A busbar-mounted fuse holder has a chassis closed by a wall on each side; this is the right one. A hinged cover hangs between the walls. It must fit at either end of the base, which may be mounted upside down.

Datum: x from the holder's centre, y rearward from the base's front, z from mid-height.
- Chassis: floor at y 95; screw bosses at x 117.5, y 73.5, z ±86. This wall's outer face at x 125.
- Cover pivots: 15.7 mm, at y 19, z ±142, ending at x 123.2. The open cover lifts 26 mm towards mid-height and comes out forward.
- Stop for the open cover: a 13 mm pin, 56.5 mm from the pivot, then at y 25, z ±86, ending at x 121.8. Someone leans on the grip with 150 N, 322 mm from the pivot; two walls share it.
- Switch opening: y 0 to 89, z ±14.
- Lower shield's 5 mm peg: along y at x 118, z -146.
- Shields' barbs, which snap into the plate: 2.4 mm wide, ending at x 123.2; the upper shield's at y 36 and 89.5, z 138.5, the lower's at y 36, z -154.
- Shroud's peg: 2.6 x 3.6 mm, at y 89.5, z -154, ending at x 124.3.
- Cover's catch: a tooth 6 mm wide, just behind y 7, at z ±58, ending at x 124.
- Chassis vents: 40 x 3.5 mm, long in y, centred at y 70, z ±19, ±31.5 and ±44.
- Dry indoor board; 4,000 a year.

The open cover sets the load. Each wall's stop takes 150 x 322 / 56.5 / 2 = 430 N forward, and the pivot presses back about as hard. A rib 3 mm high runs from behind the pivot to the stop pin, so the two forces meet in it.

The plate is 3 mm thick. The pivot enters it by only 1.2 mm, so a boss adds 3 mm of bearing: 430 / (15.7 x 4.2) = 6.5 MPa. A 16 mm slot lets the pivot rise. A groove 1.5 mm deep inside then leads it out, so the front edge need not be cut through.

Pivot holes, slots and stops are repeated at both ends for the turned base. A ledge rests on the chassis floor, and two cups 5 mm deep sink the screw heads below the outer face.

I mould it flat in flame-retardant PA6 with 30% glass, for stiffness at the hinge. The openings lie along the pull; only the eye for the shield's peg needs a slide.

The model, in CadQuery:

```python
"""Right wall. x and y are the brief's; z is 220 (MID) at the brief's mid-height."""

from math import cos, radians, sin
import cadquery as cq

DRAFT = 0.6
WALL = 2.5
PLAY = 0.2
SIDES = (-1, 1)
HALF = 125
MID = 220
BOTTOM, TOP = MID - 162, MID + 162
FLOOR, BACK = 95, 98
CHASSIS_HALF = 111.3
STEP_Y = 27
STEP_DOWN = 6
SIDE_IN = HALF - 3
CUPS, CUP_D, CUP_FLOOR = [(73.5, MID + s * 86) for s in SIDES], 20, HALF - 5
SNAP_Y, SNAP_Z, SNAP_W, SNAP_H = (8, 36, 89.5), (138.5, 154), 3, 4
CATCH_Y = 7
CATCH_Z = 58
CATCH_W = 8
CATCH_H = 12
TIE_X, TIE_Z, TIE_D, TIE_T, WALL_LEDGE = 118, 74, 5, 3, (72, 350)
VENTS, VENT_Y, VENT_L, VENT_W = (19, 31.5, 44), 70, 40, 3.5
SLITS = ((88, 92.5, 23, 33.5), (7, 46, 36, 38.5), (4, 46, 23.5, 26), (32.5, 38, 25, 33.5), (4, 10, 29.5, 32.5))
BAY_Y, BAY_HALF = 89, 14
PIVOT_Y, PIVOT_Z, PIVOT_D, HUB_D = 19, MID - 142, 16, 20
ENTRY = (22, 37.5)
OPEN = 81
BEARING_X = SIDE_IN - 3
GROOVE_X = SIDE_IN + 1.5
GROOVE = (17.5, 36)
PIN_R, PIN_D, PIN_ANGLE = 56.5, 13, 3
SHIELD_CORNER = 92


def front(y):
    """Workplane in x and z; it extrudes toward the front."""
    return cq.Workplane("XZ", origin=(0, y, 0))


def side(x, y=0, z=0):
    """Workplane in y and z."""
    return cq.Workplane("YZ", origin=(x, y, z))


def inward(x, y, z):
    """Workplane in z and y; it extrudes toward the inside."""
    return cq.Workplane("ZY", origin=(x, y, z))


def block(x0, x1, y0, y1, z0, z1, r=0):
    """A block by its faces, with its edges along x rounded by r."""
    body = side(x0, (y0 + y1) / 2, (z0 + z1) / 2).rect(abs(y1 - y0), abs(z1 - z0)).extrude(x1 - x0)
    return body.edges("|X").fillet(r) if r else body


def both_ends(body):
    """The body and its mirror image about the middle."""
    return body.mirror("XY", (0, 0, MID), union=True)


def polar(r, angle):
    """A place in y and z about the cover's pivot."""
    return PIVOT_Y + r * cos(radians(angle)), PIVOT_Z + r * sin(radians(angle))


def vents():
    points = [(VENT_Y, MID + s * z) for s in SIDES for z in VENTS]
    return side(HALF).pushPoints(points).slot2D(VENT_L, VENT_W).extrude(BEARING_X - HALF)


def make_right_wall():
    wall = (
        block(SIDE_IN, HALF, 0, BACK, BOTTOM, TOP)
        .union(block(SIDE_IN, HALF, STEP_Y, BACK, BOTTOM - STEP_DOWN, BOTTOM))
        .cut(block(SIDE_IN, HALF, 0, WALL, BOTTOM, SHIELD_CORNER + PLAY))
        .cut(block(SIDE_IN, HALF, 0, BAY_Y, MID - BAY_HALF, MID + BAY_HALF))
    )

    # shallow field round each curved slot
    field = (
        block(HALF, HALF - 0.4, 14.5, 91.5, MID - 119, MID - 70, 4)
        .union(block(HALF, HALF - 0.4, 14.5, 80, PIVOT_Z + 2, MID - 110))
        .cut(side(HALF, PIVOT_Y, PIVOT_Z).circle(44).extrude(-0.4))
    )
    wall = wall.cut(both_ends(field))
    wall = wall.cut(block(HALF, HALF - 0.4, STEP_Y, BACK, BOTTOM - 1, BOTTOM))

    # bearing of the pivot, and the rib that stops the open cover
    stop, rear = polar(PIN_R, PIN_ANGLE + OPEN)[0] - PIN_D / 2 - PIVOT_Y, PIVOT_D / 2
    rib = [
        (rear, -6), (rear + 3.5, -4), (rear + 3.5, 40), (stop, 45.5),
        (stop, 66), (stop - 4, 66), (stop - 4, 43.5), (rear, 37.5),
    ]
    bearing = (
        side(SIDE_IN, PIVOT_Y, PIVOT_Z).circle(HUB_D / 2).extrude(BEARING_X - SIDE_IN)
        .union(block(SIDE_IN, BEARING_X, PIVOT_Y - HUB_D / 2, PIVOT_Y, PIVOT_Z, PIVOT_Z + GROOVE[0]))
        .union(side(SIDE_IN, PIVOT_Y, PIVOT_Z).polyline(rib).close().extrude(BEARING_X - SIDE_IN))
    )
    wall = wall.union(both_ends(bearing))

    # groove by which the lifted pivot comes out
    groove = block(SIDE_IN, GROOVE_X, 0, PIVOT_Y + PIVOT_D / 2, *(PIVOT_Z + z for z in GROOVE))
    wall = wall.cut(both_ends(groove))

    # ramps that lead the upper shield's barbs out of the spare holes
    edge = MID + SNAP_Z[1] + SNAP_H / 2
    for y in SNAP_Y[1:]:
        ramp = front(y).polyline([(SIDE_IN, edge), (GROOVE_X, edge), (SIDE_IN, edge + 3)]).close()
        wall = wall.cut(ramp.extrude(SNAP_W / 2, both=True))

    # curved slot
    depth = BEARING_X - HALF
    openings = (
        side(HALF)
        .moveTo(*polar(64, PIN_ANGLE))
        .threePointArc(polar(62.5, 35), (ENTRY[1], PIVOT_Z + 57.5))
        .lineTo(ENTRY[1], MID - 67)
        .lineTo(ENTRY[0], MID - 67)
        .lineTo(ENTRY[0], PIVOT_Z + 45)
        .threePointArc(polar(50, 45), polar(53, PIN_ANGLE))
        .close()
        .extrude(depth)
        .union(side(HALF, *polar(58.5, PIN_ANGLE)).circle(6.5).extrude(depth))
    )
    # pivot slot
    openings = openings.union(side(HALF, PIVOT_Y, PIVOT_Z).circle(PIVOT_D / 2).extrude(depth)).union(
        block(HALF, BEARING_X, PIVOT_Y - PIVOT_D / 2, PIVOT_Y + PIVOT_D / 2, PIVOT_Z, PIVOT_Z + 25)
    )
    snaps = [(y, MID - z) for y in SNAP_Y for z in SNAP_Z]
    openings = openings.union(side(HALF).pushPoints(snaps).rect(SNAP_W, SNAP_H).extrude(depth))
    openings = openings.union(
        side(HALF, CATCH_Y + CATCH_W / 2, MID - CATCH_Z).rect(CATCH_W, CATCH_H).extrude(depth)
    )
    for y0, y1, z0, z1 in SLITS:
        # slits beside the switch bay
        openings = openings.union(block(HALF, BEARING_X, y0, y1, MID - z0, MID - z1, 0.8))
    wall = wall.cut(both_ends(openings))
    wall = wall.cut(vents())
    wall = wall.cut(block(HALF, BEARING_X, 11, 20, PIVOT_Z + 27.5, PIVOT_Z + GROOVE[1]))

    # eye for the lower shield's peg, and ledge that bears on the chassis floor
    reach = SIDE_IN - (CHASSIS_HALF + 0.5)
    eye = inward(SIDE_IN, WALL + TIE_T / 2, TIE_Z).rect(12, TIE_T).extrude(reach, taper=DRAFT)
    ledge = (
        inward(SIDE_IN, FLOOR - WALL / 2, sum(WALL_LEDGE) / 2)
        .rect(WALL_LEDGE[1] - WALL_LEDGE[0], WALL)
        .extrude(reach, taper=DRAFT)
    )
    wall = wall.union(eye).union(ledge)
    wall = wall.cut(front(WALL + TIE_T).center(TIE_X, TIE_Z).circle(TIE_D / 2 + PLAY).extrude(TIE_T))

    for y, z in CUPS:
        wall = (
            wall.union(inward(SIDE_IN, y, z).circle(CUP_D / 2 + WALL).extrude(SIDE_IN - CUP_FLOOR + WALL, taper=2))
            .cut(inward(HALF, y, z).circle(CUP_D / 2).extrude(HALF - CUP_FLOOR, taper=2))
            .cut(inward(CUP_FLOOR, y, z).circle(1.9).extrude(WALL))
        )
    return wall


result = make_right_wall()
```
